Three identical gearboxes turn a robot's two mops and its side brush, so we need 150,000 cases a year. The case holds the gears, stands on the robot's pan and faces wet floor and hair below.

Datum: output axis, and the pan's seat as z 0, up.
- Pan: a 19.6 mm hole on the axis, and seats for 2.9 mm screws at (29.4, 17), (-12.5, 12) and (4, -16.6). The seats stand up from the pan's floor, which lies from z -7.4 to -4.6.
- Output: gear 26.2 mm across, z 2.8 to 7, on two 10 x 15 x 4 mm bearings stacked from z -7 to 1. Its socket must be reachable from below.
- Step gears: 34.6 mm across, at (16.8, 0) from z 2.3 to 11.5 and at (8.4, 19.2) from z 7.3 to 16.5, on 2 x 16 mm pins.
- A lid with the motor closes the case at z 17.2.

Stall torque is 0.5 N m, which is 40 N at the output teeth.

Gear centres must hold under a 40 N tooth load, so I choose nylon with 30% glass, moulded as a tub. The floor is 2 mm and the wall 1.8 mm, wrapped closely round the gears.

A 19 mm nose passes through the pan's hole and holds both bearings. Six small ribs crush as the bearings go in, so the bore need not be exact. They stand on a 14.8 mm circle, which gives them 0.1 mm a side to grip with. A bore moulded 0.1 mm too wide still leaves 0.05 mm a side; ribs on a 14.92 mm circle would then miss the bearings by 0.01 mm a side. A 13 mm hole in its end leaves the socket open.

Each pin stands in a blind hole in a 5.2 mm boss. The first is 3.6 mm deep: even the full 40 N over 2 x 3.6 mm is only 5.6 MPa. Blind holes also keep water out and grease in.

Three posts serve twice, with 2.3 mm pilots from below for the pan's screws and from above for the lid's. About 1 mm of plastic remains between them. All openings lie along the axis, so a plain two-part mould makes it.

CAD program (FreeCAD, mm):

```python
"""Gear case."""

import FreeCAD as App
import Part
from FreeCAD import Vector
from math import acos, atan2, copysign, cos, degrees, dist, radians, sin, tan

DRAFT = 1
DEEP_DRAFT = 0.6
CASE_COVE = 0.9
PILOT = 2.3
MODULE = 0.7
PINION, WHEEL, SOCKET_TEETH = 12, 48, 36
STAGE, LAST_STAGE = (MODULE * teeth / 2 for teeth in (PINION + WHEEL, PINION + SOCKET_TEETH))
CASE_T = 2
CASE_WALL = 1.8
CASE_H = 17.2
STEP_Z = 2.3
STEP_RISE = 5
BEARING_TOP = 1
LOBE = 20
PIN_D = 2
PIN_Z = (-1.4, 3.2)
DRIVE_FAN = degrees(acos(LAST_STAGE / 2 / STAGE))
DRIVE_STEPS = [(LAST_STAGE, 0), (STAGE * cos(radians(DRIVE_FAN)), STAGE * sin(radians(DRIVE_FAN)))]
DRIVE_POSTS = [(29.4, 17), (-12.5, 12), (4, -16.6)]
DRIVE_LOBES = [(0, 0, 16), *[(*p, LOBE) for p in DRIVE_STEPS], *[(*p, 3.8) for p in DRIVE_POSTS]]
CENTRE = [(0, 0)]


def discs(points, d, z, height, draft=DRAFT):
    """Round solids from z (downward if the height is negative), narrowing as they go."""
    r, up = d / 2, Vector(0, 0, copysign(1, height))
    if not draft:
        return [Part.makeCylinder(r, abs(height), Vector(x, y, z), up) for x, y in points]
    return [Part.makeCone(r, r - lean(height, draft), abs(height), Vector(x, y, z), up) for x, y in points]


def hull(lobes, z=0, grow=0):
    """The outline of a band laid round circles (x, y, radius)."""
    outmost = [max(lobes, key=lambda c: c[0] * cos(radians(a)) + c[1] * sin(radians(a)) + c[2]) for a in range(360)]
    ring = [c for c, before in zip(outmost, outmost[-1:] + outmost) if c != before]
    pairs = list(zip(ring, ring[1:] + ring[:1]))
    normals = [degrees(atan2(b[1] - a[1], b[0] - a[0]) - acos((a[2] - b[2]) / dist(a[:2], b[:2]))) for a, b in pairs]
    edges = []
    for (a, b), start, end in zip(pairs, normals[-1:] + normals, normals):
        edges.append(Part.makeCircle(a[2] + grow, Vector(a[0], a[1], z), Vector(0, 0, 1), start, start + (end - start) % 360))
        edges.append(Part.makeLine(Vector(*polar(a[2] + grow, end, a), z), Vector(*polar(b[2] + grow, end, b), z)))
    return Part.Wire(edges)


def polar(r, angle, about=(0, 0)):
    return about[0] + r * cos(radians(angle)), about[1] + r * sin(radians(angle))


def lean(height, draft=DEEP_DRAFT):
    return abs(height) * tan(radians(draft))


def drafted_hull(lobes, z, height, grow=0):
    """A solid from the hull at z (downward if the height is negative), narrowing as it goes."""
    far = hull(lobes, z + height, grow - lean(height, DRAFT))
    return Part.makeLoft([hull(lobes, z, grow), far], True, True)


def pad(body, solids):
    return body.fuse(solids).removeSplitter()


def pilots(body, points, face, depth, d=PILOT):
    return body.cut(discs(points, d, face, depth, DEEP_DRAFT))


def lead_in(body, points, d, face, depth):
    """A chamfer at a bore's mouth."""
    return body.cut(discs(points, d + 1.6 * abs(depth), face, depth * 1.2, 40))


def crush_ribs(body, bore, foot, length):
    """Six ribs that grip a bearing by 0.1 a side. They are drawn as moulded, not yet crushed"""
    points = [polar(bore / 2 + 0.5, a) for a in range(0, 360, 60)]
    shafts = discs(points, 1.2, foot, length - 0.5, 0)
    ends = discs(points, 1.2, foot + length - 0.5, 0.5, 30)
    return pad(body, shafts + ends)


def gear_tub(lobes, height, screw_posts, post_d):
    cavity = drafted_hull(lobes, height, CASE_T - height, -CASE_WALL)
    cavity = cavity.makeFillet(CASE_COVE, [e for e in cavity.Edges if e.BoundBox.ZMax < CASE_T + 0.01])
    tub = drafted_hull(lobes, height, -height).cut(cavity)
    return pad(tub, discs(screw_posts, post_d + 2 * lean(height), CASE_T, height - CASE_T, DEEP_DRAFT))


def bearing_nose(body, outside, width):
    foot = BEARING_TOP - width
    body = pad(body, discs(CENTRE, outside + 4, 0, foot - 1.5))
    root = [
        e for e in body.Edges
        if isinstance(e.Curve, Part.Circle)
        and abs(e.Curve.Radius - (outside + 4) / 2) < 0.001
        and e.Curve.Center.Length < 0.001
    ]
    body = body.makeFillet(CASE_COVE, root)
    body = body.cut(discs(CENTRE, outside + 0.6, CASE_T, foot - CASE_T, DEEP_DRAFT))
    body = crush_ribs(body, outside, foot, width + 0.5)
    return body.cut(discs(CENTRE, 13, foot, -2, 0))


def pin_seat(body, at, face, end, hole_end):
    """A boss from a face to the gear that it bears, with the pin's blind hole."""
    body = pad(body, discs([at], 5.2, face, end - face, 2 if abs(end - face) > 3 else 0))
    body = body.cut(discs([at], PIN_D + 0.02, end, hole_end - end, 0))
    return lead_in(body, [at], PIN_D, end, copysign(0.3, hole_end - end))


def case_pin_seats(body, steps):
    body = pad(body, discs(steps[:1], 5.2, 0, PIN_Z[0] - 1.2))
    for k, at in enumerate(steps):
        body = pin_seat(body, at, CASE_T, STEP_Z + k * STEP_RISE - 0.1, PIN_Z[k])
    return body


case = gear_tub(DRIVE_LOBES, CASE_H, DRIVE_POSTS, 6)
case = bearing_nose(case, 15, 8)
case = case_pin_seats(case, DRIVE_STEPS)
case = pilots(case, DRIVE_POSTS, 0, 8)
case = pilots(case, DRIVE_POSTS, CASE_H, -8.2)

result = case.removeSplitter()
Part.show(result)
```
